- Carries the spindle of one overhung wheel in the side plate of a rail carriage.
- Distances run from the plate's outer face, positive outwards.
- Plate: 6 mm thick, bored 36 mm, with four M4 threads on a 45 mm circle.
- Two sealed 6001 bearings, 12 x 28 x 8 mm, occupy -16 to -8 and -2 to +6. Their outer rings must be held endways, with a loose spacer between them, and the spindle goes in from the wheel's side.
- Wheel: its centre is at -30.5 and its hub's face at -20.5. A belt pulley starts at +9 with a hub 27 mm across, and widens to 42 mm at +17.
- Worst load: 740 N upwards at the wheel's centre, from a person pushing the carriage.
- Damp air, 5 to 45 °C.
- 240 a year.

The wheel hangs outside its bearings, so the inner one takes 740 x 32.5 / 14 = 1.7 kN. Both bearings need one straight, common seat. I turn the housing from 6061-T6 and cut the pilot, the 28 mm seat and the circlip groove in one chucking, so that they share an axis.

- **Pilot:** 35.95 mm for the plate's 36 mm bore, with a small lead-in. It carries the wheel's upward load, so the screws see only tension.
- **Flange:** 54 mm across and 8 mm thick, ending 1 mm short of the pulley. The heads of its M4 cap screws reach +12, beside the pulley's hub and 5.5 mm clear of it. The wheel's moment, 740 N x 30.5 mm = 23 N m, pulls about 350 N on each of two screws 32 mm from the other pair.
- **Endways hold:** a 2 mm lip with a 24 mm opening stops the outer bearing. A groove for a standard 28 mm circlip closes the wheel's side, where the spindle enters. The wall outside the groove is still 3.3 mm.

Anodising protects it, with the fits masked.

CAD program (CadQuery, mm):

```python
"""Bearing housing."""

import cadquery as cq

PLATE_Y, PLATE_T = 42, 6
PLATE_OUT = PLATE_Y + PLATE_T
BEARING_D, BEARING_W, BEARING_Y = 28, 8, (32, 46)  # 6001-2RS
RING_GROOVE_D, RING_GROOVE_W = 29.4, 1.3  # DIN 472 28 x 1.2
HOUSING_Y, HOUSING_END, HOUSING_BORE, HOUSING_FIT = 28.5, 56, 36, 0.05
HOUSING_FLANGE, HOUSING_PCD, HOUSING_LIP = 54, 45, 24
CLEAR = {3: 3.4, 4: 4.5, 5: 5.5, 6: 6.6, 8: 8.2}


def turned(*outline):
    """A turned piece, from the (diameter, z) corners of half its section."""
    points = [(d / 2, z) for d, z in outline]
    return cq.Workplane("XZ").polyline(points).close().revolve(360, (0, 0), (0, 1))


def housing_outline():
    """Measured from the housing's inboard end."""
    pilot, seat, end = HOUSING_BORE - HOUSING_FIT, PLATE_OUT - HOUSING_Y, HOUSING_END - HOUSING_Y
    ring, lip = BEARING_Y[0] - HOUSING_Y, BEARING_Y[1] + BEARING_W - HOUSING_Y
    outside = [(pilot - 1, 0), (pilot, 0.5), (pilot, seat), (HOUSING_FLANGE, seat), (HOUSING_FLANGE, end)]
    inside = [(BEARING_D + 0.8, 0), (BEARING_D, 0.4), (BEARING_D, lip), (HOUSING_LIP, lip), (HOUSING_LIP, end)]
    return outside, inside, ring


outside, inside, ring = housing_outline()
ring_groove = cq.Workplane("XY", origin=(0, 0, ring)).circle(RING_GROOVE_D / 2).extrude(-RING_GROOVE_W)
housing = (
    turned(*outside, *inside[::-1])
    .cut(ring_groove)
    .faces(">Z")
    .workplane(origin=(0, 0, 0))
    .polarArray(HOUSING_PCD / 2, 45, 360, 4)
    .hole(CLEAR[4])
)

result = housing
```
